We need the cross member that holds up the left end of the deck on a lapping machine's welded mild-steel frame. It runs between two posts of 50 mm square section whose facing sides are 830 mm apart, and it should be flush with them inside and out.

Datum is the middle of the span, at the deck's underside. The 12.7 mm deck lies on top and is held by two M8 countersunk screws, 150 mm either side of the middle on the posts' centre line. The deck goes on late and comes off for service from above; nobody can reach under it. Two cover bosses of 16 mm are welded to the outer side, 300 mm either side of the middle and 25 mm down.

Worst load: a fitter kneeling at mid-span, 1 kN. Damp shop. 60 a year.

The rail has to match 50 mm posts, take welds, and hold screws that are only reached from above. I use 50 x 50 x 4 mm hollow section in S235, which welds to the posts without preparation and gives the cover bosses a flat side.

- Length is 830 mm, sawn square, so both ends butt against the posts.
- With 1 kN at mid-span the moment is 1000 x 830/4 = 207,500 N mm. The section modulus is about 9,800 mm³, so the stress is 21 MPa.
- Two 11 mm holes in the top wall, 265 mm from each end, take M8 blind rivet nuts. These are set from outside and grip the 4 mm wall, so no nut has to be held underneath. A tapped thread in 4 mm would have only three turns.
- The holes go through the top wall only. The bottom wall stays whole.

The part in FreeCAD (millimetres):

```python
"""Low end rail.

The origin is the centre of the section at one end; z runs along the rail and y points up.
The brief's datum, mid-span at the deck's underside, is at (0, 25, 415).
"""

import FreeCAD as App
import Part
from FreeCAD import Vector

SHEET = 1.9
HEAVY_SHEET = 3.04
TUBE = 50
TUBE_WALL = 4
TUBE_R = 6
FRAME_X0 = -515
FRAME_Y = 465
LEFT_X = FRAME_X0 + TUBE / 2
RAIL_Y = FRAME_Y - TUBE / 2
INNER_Y = FRAME_Y - TUBE
DECK_SCREWS = [(x, y) for x in (-250, 0, 250) for y in (-RAIL_Y, RAIL_Y)] + [(LEFT_X, -150), (LEFT_X, 150)]
RIVET_NUTS = {"Deck rivet nut": (8, 11, 16, TUBE_WALL), "Backplate rivet nut": (5, 7, 11, HEAVY_SHEET), "Hood rivet nut": (4, 6, 10, SHEET)}


def block(x0, x1, y0, y1, z0, z1, r):
    """A rectangle with corners of radius r, extruded from z0 to z1."""
    box = Part.makeBox(x1 - x0, y1 - y0, z1 - z0, Vector(x0, y0, z0))
    corners = [e for e in box.Edges if abs(e.Vertexes[0].Z - e.Vertexes[1].Z) > 1e-6]
    return box.makeFillet(r, corners)


def box_tube(w, h, length):
    """Hollow section along z from 0, w along x."""
    outer = block(-w / 2, w / 2, -h / 2, h / 2, 0, length, TUBE_R)
    inner = block(TUBE_WALL - w / 2, w / 2 - TUBE_WALL, TUBE_WALL - h / 2, h / 2 - TUBE_WALL, 0, length, TUBE_R - TUBE_WALL)
    return outer.cut(inner)


part = box_tube(TUBE, TUBE, 2 * INNER_Y)
for x, y in DECK_SCREWS:
    if x == LEFT_X:
        part = part.cut(Part.makeCylinder(RIVET_NUTS["Deck rivet nut"][1] / 2, TUBE, Vector(0, 0, y + INNER_Y), Vector(0, 1, 0)))

result = part
Part.show(result)
```
